- Rear half of a toy robot's left shoulder ball, which joins the arm to the body and lets a child pose it.
- Datum: ball centre. X runs outward along the shoulder axis, which rises outward at 22°, and Y up, square to it; the front half meets this one on the X-Y plane.
- Shoulder stub on X: 12.6 mm journal with an O-ring 11 × 1 centred at X = −10.3. Its head, 14.8 mm across, begins at X = −9.0. The body's face lies at X = −11.7.
- Upper arm: hinges about the axis square to the X-Y plane. Its hub is 12.4 mm across and reaches 6.5 mm to the rear. An 8.4 mm journal follows, with an O-ring 7 × 1 at 8.8 mm, ending at 10.9 mm.
- The arm swings from 4° inboard of −Y to 58° outboard of it, which is 18° to 80° from plumb; this part helps to stop it at both ends.
- Front half: a spigot 3.8 mm across and 1 mm high stands round its screw hole. The screw is a 2.3 × 8 pan-head tapping screw, driven from the rear; its head is 4.4 mm across and 1.9 mm high.
- The shoulder slips at about 60 mN·m.
- Indoor use, rough hands; 200,000 a year.

Splitting the ball on the X-Y plane leaves the arm's bearing as an unbroken round bore in each half, and only the stub's bore is shared. Everything then draws out square to the split, without slides, so the half is moulded in ABS.

The ball is 30.4 mm across with a 1.3 mm wall where it is bare. The armour makes that 2.6 mm and the dial 3.1 mm, which sets the cooling time. Its flat inner side is 2.4 mm thick, because the stub's ring must rub on it over its whole width. The stub's bore is 12.8 mm, 0.2 over the journal. The arm's journal turns in an 8.65 mm bore inside a tube with about 1.4 mm of wall.

The slot for the arm is 13.2 mm wide, half of it in this part, and its ends are the stops at −4° and 58°. That uses up the lower and outer side, so the single screw sits above, at X = 2, Y = 10.4. Its head is sunk in a well, and a recess takes the front half's spigot to line the two up. A raised armour plate and a dial decorate the outside.

The part in CadQuery (millimetres):

```python
"""Ball back left."""

import math
import cadquery as cq

LIMB_WALL = 1.3
DRAFT = 1.0
CORE_DRAFT = 0.6
TALL = 42  # higher than any half shell
CLEAR_D = 2.6
WELL_D, WELL_BORE, SEAT = 6.8, 4.7, 2.2
SPIGOT_D, SPIGOT_H, SPIGOT_PLAY = 3.8, 1.0, 0.15
JOURNAL_BORE = 8.6
STUB_R = 6.3
JOURNAL_PLAY = 0.2
SHOULDER_TILT = 22
SPREAD_RANGE = (18, 80)
BALL_R, BALL_FLAT, BALL_WALL, ARMOUR_PROUD = 15.2, -11.5, 2.4, 1.3
ARMOUR_OUTLINE = [(-14, 20), (18, 20), (9.3, 8, 1.5), (10.8, -3, 8), (3, -10.3, 6), (-5, -9.3, 3), (-14, -17)]
DIAL_R, DIAL_GROOVE, DIAL_PROUD, DIAL_DOT, DIAL_HAND = 7, 1.0, 0.5, 2.4, 1
BALL_SCREW = (2, 10.4)
HUB_R = 6.2
HUB_HALF = 6.5


def peg(at, d, z0, z1, draft=CORE_DRAFT):
    """A round pin or bore of diameter d at z0, which narrows toward z1."""
    end = d / 2 - abs(z1 - z0) * math.tan(math.radians(draft))
    return (
        cq.Workplane("XZ")
        .polyline([(0, z0), (d / 2, z0), (end, z1), (0, z1)])
        .close()
        .revolve(360, (0, 0, 0), (0, 1, 0))
        .translate((*at, 0))
    )


def sphere(r):
    return cq.Workplane("XY").sphere(r).rotate((0, 0, 0), (0, 1, 0), 90)


def flat_block(x0):
    """The room above the parting plane, from a drafted wall at x0."""
    return cq.Workplane("XY").center((x0 + 20) / 2, 0).rect(20 - x0, 40).extrude(20, taper=CORE_DRAFT)


def ball_notches():
    """The bore for the stub, and the slot whose ends stop the arm."""
    gap = HUB_R + 0.05
    low, high = (math.radians(a - SHOULDER_TILT) for a in SPREAD_RANGE)

    def at(angle, along, across):
        return (
            along * math.sin(angle) + across * math.cos(angle),
            across * math.sin(angle) - along * math.cos(angle),
        )

    bore = (
        cq.Workplane("YZ")
        .workplane(offset=BALL_FLAT - 1)
        .circle(STUB_R + JOURNAL_PLAY / 2)
        .extrude(BALL_WALL + 1.5)
    )
    slot = (
        cq.Workplane("XY")
        .polyline([at(low, 0, -gap), at(low, 20, -gap), at((low + high) / 2, 30, 0), at(high, 20, gap), at(high, 0, gap)])
        .close()
        .extrude(HUB_HALF + 0.1, taper=CORE_DRAFT)
        .faces(">Z")
        .edges()
        .fillet(4.5)
    )
    return bore, slot


# armour plate
outline = cq.Sketch().polygon([c[:2] for c in ARMOUR_OUTLINE[:1] + ARMOUR_OUTLINE[::-1]])
for x, y, radius in [c for c in ARMOUR_OUTLINE if len(c) == 3]:
    outline = outline.reset().vertices(cq.selectors.NearestToPointSelector((x, y, 0))).fillet(radius)
armour = cq.Workplane("XY").placeSketch(outline.reset()).extrude(20, taper=3).intersect(sphere(BALL_R + ARMOUR_PROUD))

# dial with its groove, dot and hand
dial_core = peg((0, 0), 2 * (DIAL_R - DIAL_GROOVE), 10, 20)
dial = sphere(BALL_R + ARMOUR_PROUD + DIAL_PROUD).intersect(dial_core)
groove = peg((0, 0), 2 * DIAL_R, 10, 20, -DRAFT).cut(dial_core).cut(sphere(BALL_R + 0.4))
hand_length = DIAL_R - DIAL_GROOVE / 2
marks = (
    cq.Workplane("XY", origin=(0, 0, BALL_R))
    .circle(DIAL_DOT / 2)
    .extrude(20 - BALL_R)
    .union(
        cq.Workplane("XY", origin=(0, hand_length / 2, BALL_R))
        .rect(DIAL_HAND, hand_length)
        .extrude(20 - BALL_R)
    )
    .cut(sphere(BALL_R + ARMOUR_PROUD + 0.1))
)

# hollow, around the bearing and the screw well
mouth = peg((0, 0), JOURNAL_BORE + 0.8, HUB_HALF, HUB_HALF + 1, 25)
bearing = (
    peg((0, 0), JOURNAL_BORE + 2.8, HUB_HALF + 0.15, TALL, -CORE_DRAFT)
    .cut(peg((0, 0), JOURNAL_BORE + 0.05, HUB_HALF, TALL))
    .cut(mouth)
)
room = (
    sphere(BALL_R - LIMB_WALL)
    .intersect(flat_block(BALL_FLAT + BALL_WALL))
    .cut(bearing)
    .cut(peg(BALL_SCREW, WELL_D, 0, TALL, -CORE_DRAFT))
)

stub_bore, arm_slot = ball_notches()

half = (
    sphere(BALL_R)
    .union(armour)
    .union(dial)
    .cut(groove)
    .cut(marks)
    .intersect(flat_block(BALL_FLAT))
    .cut(room)
    .cut(stub_bore)
    .cut(arm_slot)
    # Counterbore, clearance hole and the recess that takes the other half's spigot.
    .cut(peg(BALL_SCREW, WELL_BORE, SEAT, TALL, -CORE_DRAFT))
    .cut(peg(BALL_SCREW, CLEAR_D, 0, SEAT, 0))
    .cut(peg(BALL_SCREW, SPIGOT_D + SPIGOT_PLAY, 0, SPIGOT_H))
)

result = half.mirror("XY")
```
